Between a track sprocket and the plate wheel outboard of it there is a 20 mm gap that must be held when the stack is bolted up. Please design the piece that fills it.

Both plates centre on a 64 mm hub, which also passes through your piece. Six M10 bolts on a 94 mm circle clamp the whole stack. Rubber guide lugs on the belt run through the same gap and come in to a radius of 102 mm.

The hub carries the wheel's radial load, so your piece sees mainly bolt clamping. It turns at 17.6 rpm in wet and dust. The machine is near its mass limit, so weight counts. Yearly need: 120.

Clamping is the main load here, so aluminium will do: a ring laser-cut from 20 mm 5052 plate, whose thickness sets the gap without facing. It weighs about 0.44 kg; steel would weigh 1.3.

The outside diameter is 124 mm. That leaves 9.5 mm of metal outside the bolt holes to spread the clamping, and keeps the rim 40 mm inside the path of the lugs.

The bore is 64.4 mm, an easy fit over the hub. The six bolt holes are drilled at 11 mm. The ring is tumbled to take off the cut edges, so that it lies flat between the plates.

The part in FreeCAD (millimetres):

```python
"""Wheel spacer."""

import math

import FreeCAD as App
import Part
from FreeCAD import Vector

HUB_D, HUB_FLANGE_D, PILOT_PLAY = 64, 124, 0.4
SPACER_T = 20  # the gap between sprocket and plate wheel, where the guide lugs run
HUB_PCD = 94
HUB_BOLTS = 6
THREAD = {3: (0.5, 2.5, 3.4), 5: (0.8, 4.2, 5.5), 6: (1, 5, 6.6), 8: (1.25, 6.8, 9), 10: (1.5, 8.5, 11), 12: (1.75, 10.2, 13.5)}


def clear(d):
    """Radius of the clearance hole for a screw."""
    return THREAD[d][2] / 2


spacer = Part.makeCylinder(HUB_FLANGE_D / 2, SPACER_T)
holes = [Part.makeCylinder((HUB_D + PILOT_PLAY) / 2, SPACER_T + 2, Vector(0, 0, -1))]
for i in range(HUB_BOLTS):
    a = 2 * math.pi * i / HUB_BOLTS
    pos = Vector(HUB_PCD / 2 * math.cos(a), HUB_PCD / 2 * math.sin(a), -1)
    holes.append(Part.makeCylinder(clear(10), SPACER_T + 2, pos))
spacer = spacer.cut(holes)

result = spacer
Part.show(result)
```
